The main landing gear of a 33 g airplane has to come off for packing, and the buyer pushes it in by hand. It also has to be the suspension.

Datum: x left, y aft, z up in the airplane's frame. A socket in the belly opens downward at z -21, y -19.5. Its slot is 9.4 mm wide across the airplane, 1.0 mm thick and 6.95 mm deep. A sprung barb in its rear wall catches under a cross bar whose centre is at z -14.5. The wheels' middles are at x ±61, y -25.5, z -57.8. Their hubs have 1.1 mm bores and reach 2.75 mm inboard and 1.65 mm outboard of the middle. Leave 0.2 mm of play and then 1.8 mm for a press-on cap.

Worst case is a landing with 1 N upward on one wheel. It must not rattle in the socket or rust in wet grass. Quantity: 100,000 a year.

One bent wire can be axle, spring, tongue, spring and axle, with no joints. Stainless spring wire of 0.9 mm passes both the slot and the hubs with a little play.

On one wheel, 1 N acts about 56 mm out from the tongue. The stress is 32 x 56 / (π x 0.9³) = 780 MPa, which this wire takes without a set. The wheel rises about 11 mm, so the leg really is a spring.

The tongue is a narrow inverted U whose cross bar sits over the barb. Its legs spread by 0.5 mm each toward the foot, so the slot squeezes them in and they press against its ends. That stops the rattle.

From the belly each leg runs straight out and down to a knee 6 mm above the axle, then drops to it. The drop keeps the bend inboard of the hub. Every corner has a 1.8 mm radius, twice the wire. The axles end at x ±64.65, flush with the caps.

The model, in FreeCAD:

```python
"""Main gear wire."""

import math
import FreeCAD as App
import Part
from FreeCAD import Vector


WIRE = 0.9
WIRE_BEND = 1.8
TYRE_WIDE = 5.5
HUB_LONG = 4.4
RETAINER_LONG = 1.8
WHEEL_PLAY = 0.2
MAIN_AXLE = (61, -25.5, -57.8)
TONGUE_HALF, TONGUE_Y, TONGUE_TOP, TONGUE_FOOT, KNEE = 4.2, -19.5, -14.5, -23, 6
TONGUE_SPREAD = 0.5
HUB_END = HUB_LONG - TYRE_WIDE / 2
AXLE_ROOT, AXLE_END = TYRE_WIDE / 2 + WIRE_BEND + 0.1, HUB_END + WHEEL_PLAY + RETAINER_LONG


def bent_wire(points, diameter, radius):
    """Round wire through corner points, each corner bent to the radius."""
    points, edges = [Vector(*p) for p in points], []
    here = points[0]
    for before, corner, after in zip(points, points[1:], points[2:]):
        come, go = (corner - before).normalize(), (after - corner).normalize()
        half_angle = come.getAngle(go) / 2
        back = radius * math.tan(half_angle)
        start, end = corner - come * back, corner + go * back
        middle = corner + (go - come).normalize() * (radius / math.cos(half_angle) - radius)
        edges += [Part.LineSegment(here, start).toShape(), Part.Arc(start, middle, end).toShape()]
        here = end
    path = Part.Wire([*edges, Part.LineSegment(here, points[-1]).toShape()])
    profile = Part.Wire([Part.makeCircle(diameter / 2, points[0], points[1] - points[0])])
    return path.makePipeShell([profile], True, False)


def main_gear_points():
    x, y, z = MAIN_AXLE
    half = [(TONGUE_HALF, TONGUE_Y, TONGUE_TOP), (TONGUE_HALF + TONGUE_SPREAD, TONGUE_Y, TONGUE_FOOT), (x - AXLE_ROOT, y, z + KNEE), (x - AXLE_ROOT, y, z), (x + AXLE_END, y, z)]
    return [*((-x, y, z) for x, y, z in half[::-1]), *half]


result = bent_wire(main_gear_points(), WIRE, WIRE_BEND)
Part.show(result)
```
